Inside one end of a conveyor drum, this piece joins shell, main bearing and ring gear, and turns with them. Stations run inward from the drum's outer face.

- Shell: 107 mm bore, shoulder at 36.
- Bearing 6206: outer ring 62 mm, from 20 to 36.
- Oil seal 47 x 7, from 7.5.
- End cover: female M60 x 1.5, engaging between 9.5 and 14.5, its boss ending at 15.
- Ring gear: sits at 36, with a 78 mm register bore. Six M5 screws on an 88 mm circle reach 11 mm past its face. Oil ways lie midway between them at 45 mm radius; two M10 x 1 plugs must open into these from outside.

The bearing takes 2,700 N from a belt pull of fixed direction. Starting torque is 59 Nm. There is oil inside, and it must not leak. The motor has a mass limit, so keep it light. We build 1,500 a year, and 1,500 plain housings for the far end will use the same raw part.

Mass decides the metal. The part has about 127 cm³, so steel would add 127 x 5.15 g = 0.65 kg. It is cast in A356 in a gravity die, shared with the plain housing, and then turned, drilled and tapped.

The rim is 19 mm long and seats on the shell's shoulder. It is turned to 107.02 mm, knurled, lightly pressed in and bonded. Starting torque puts 59 / 0.0535 = 1.1 kN on some 6,000 mm² of bond, or 0.2 MPa.

The belt's pull stands still while the outer ring turns, which would make a loose ring creep. Its seat is therefore 61.97 mm, a 0.03 mm press. A 55 mm shoulder stops the ring on the outboard side.

A 77.92 mm register, 3 mm high, centres the ring gear. The six M5 holes are blind, with 13 mm of thread, and leave nearly 3 mm of metal, so oil can't follow the screws out. The hub carries the oil seal inside and the M60 thread outside.

The model, in build123d:

```python
"""Driven housing."""

import math
from build123d import *

SEAT_D = 107
HUB_THREAD = 60
HUB_FACE, HUB_RELIEF, HOUSING_OUT, HOUSING_IN = 7.5, 14.5, 17, 36
SEAL_D = 47
OIL_PLUG_R = 45
OIL_PLUG_D = 10
MAIN_BEARING = (30, 62, 16)
SLIP = 0.08
TIGHT, KNURLED = 0.03, 0.02  # a bore round a hard ring or pin; a seat before it is knurled
REGISTER_D = 78
REGISTER_L = 3
BOLT_R = 44
BOLTS = 6


class R(float):
    """A corner that is rounded; a plain number is a chamfer."""


def section(points):
    """Half section of a round piece, from corners (diameter, z) or (diameter, z, chamfer)."""
    with BuildSketch() as half:
        Polygon(*[(p[0] / 2, p[1]) for p in points], align=None)
        for d, z, size in [p for p in points if len(p) == 3]:
            (fillet if isinstance(size, R) else chamfer)(half.vertices().sort_by_distance((d / 2, z))[0], size)
    return Plane.XZ * half.face()


def polar(r, angle):
    return r * math.cos(math.radians(angle)), r * math.sin(math.radians(angle))


def spaced(count, first=0):
    return [first + 360 * i / count for i in range(count)]


def blind(d, depth, drill, drilled):
    """A tapped hole under z = 0: the thread, the drilled hole below it, and the drill's point."""
    return revolve(section([(0, 0), (d, 0), (d, -depth), (drill, -depth), (drill, -drilled), (0, -drilled - 0.18 * drill)]), Axis.Z, mode=Mode.PRIVATE)


M5_BOLT = (5, 13, 4.2, 15.5)
BOLT_PLACES = [polar(BOLT_R, a) for a in spaced(BOLTS)]
OIL_ANGLES = spaced(2, 90)
OIL_PLACES = [polar(OIL_PLUG_R, a) for a in OIL_ANGLES]
MAIN_AT, MAIN_SEAT, HUB_NECK = HOUSING_IN - MAIN_BEARING[2], MAIN_BEARING[1] - TIGHT, HUB_THREAD - 2.3
HOUSING = [(MAIN_SEAT, MAIN_AT), (55, MAIN_AT), (55, MAIN_AT - 1), (SEAL_D, MAIN_AT - 1), (SEAL_D, HUB_FACE, 0.5),
           (HUB_THREAD, HUB_FACE, 1), (HUB_THREAD, HUB_RELIEF), (HUB_NECK, HUB_RELIEF), (HUB_NECK, HOUSING_OUT),
           (SEAT_D + KNURLED, HOUSING_OUT, 0.5), (SEAT_D + KNURLED, HOUSING_IN, 0.5)]  # a band of the rim is knurled
DRIVEN_HOUSING = HOUSING + [(REGISTER_D - SLIP, HOUSING_IN), (REGISTER_D - SLIP, HOUSING_IN + REGISTER_L, 0.5), (MAIN_SEAT, HOUSING_IN + REGISTER_L, 0.5)]

with BuildPart() as housing:
    revolve(section(DRIVEN_HOUSING), Axis.Z)
    with Locations(*OIL_PLACES):
        Hole(OIL_PLUG_D / 2)
    with Locations(*[(*p, HOUSING_IN) for p in BOLT_PLACES]):
        add(blind(*M5_BOLT), mode=Mode.SUBTRACT)

result = housing.part
```
